Please design the cover of a forklift's side box, which holds batteries on one side of the truck and switchgear on the other. One design must serve both sides.

Positions are x outward from the truck's middle and y back from the front axle. The box's outer faces are at x = 465, y = 187 and y = 778. Along its inner side runs a ledge, level with the box's top, from x = 120 to 296 and y = 45 to 790. Cover the ledge's outer strip too, also ahead of the box, but stay outside x = 226, where an angle stands. M6 threads wait at x = 283, y = 64, 207.5 and 757.5, and at x = 446, y = 207.5, 347.5, 617.5 and 757.5. The outer row sits in a rail whose inner edge is at x = 437. Someone will put a foot on it: take 800 N. It comes off for battery service.

A flat sheet can be turned over, so one blank covers the left box and the right. That rules out folded rims, and the lid is a laser-cut L of 3 mm S235.

The wide part runs from x = 232 to 464. It leaves 6 mm to the angle and stays 1 mm inside the box's outer face, so no edge sticks out. A tongue 61 mm wide continues over the ledge to y = 50.

Between ledge and rail the sheet spans 141 mm. A foot of 800 N in the middle, spread over a strip 150 mm wide, gives 28,200 N mm on 225 mm³, or 125 MPa.

Seven 6.6 mm holes meet the M6 threads. The corners have a 5 mm radius, because hands lift this sheet at every service. The laser leaves the edges square, and square edges can cut those hands, so a 0.3 mm chamfer runs all round, on both faces.

CAD program (CadQuery, mm):

```python
"""Box lid."""

import cadquery as cq

CLEAR = {4: 4.5, 5: 5.5, 6: 6.6, 8: 9, 10: 11, 12: 13.5, 16: 17.5}
EDGE_BREAK = 0.3  # chamfer on the cut edges that a hand meets
LEDGE_X1 = 296
FRAME_Y0 = 45
BOX_X1 = 465
BOX_Y0 = 187
BOX_Y1 = 778
SHEET = 3
BOX_Y = (BOX_Y0 + BOX_Y1) / 2
LID_X0 = 232
LID_SCREW_X = 446
LID_STATIONS = (-275, -135, 135, 275)
LEDGE_SCREWS = [(283, y) for y in (64, BOX_Y + LID_STATIONS[0], BOX_Y + LID_STATIONS[-1])]
LID_SCREWS = LEDGE_SCREWS + [(LID_SCREW_X, BOX_Y + y) for y in LID_STATIONS]


x1, tongue, y0 = BOX_X1 - 1, LEDGE_X1 - 3, FRAME_Y0 + 5

result = (
    cq.Workplane("XY")
    .polyline([(LID_X0, y0), (tongue, y0), (tongue, BOX_Y0), (x1, BOX_Y0), (x1, BOX_Y1), (LID_X0, BOX_Y1)])
    .close()
    .extrude(SHEET)
    .edges("|Z")
    .fillet(5)
    .faces("|Z")
    .edges()
    .chamfer(EDGE_BREAK)
    .faces(">Z")
    .workplane(origin=(0, 0, 0))
    .pushPoints(LID_SCREWS)
    .hole(CLEAR[6])
)
```
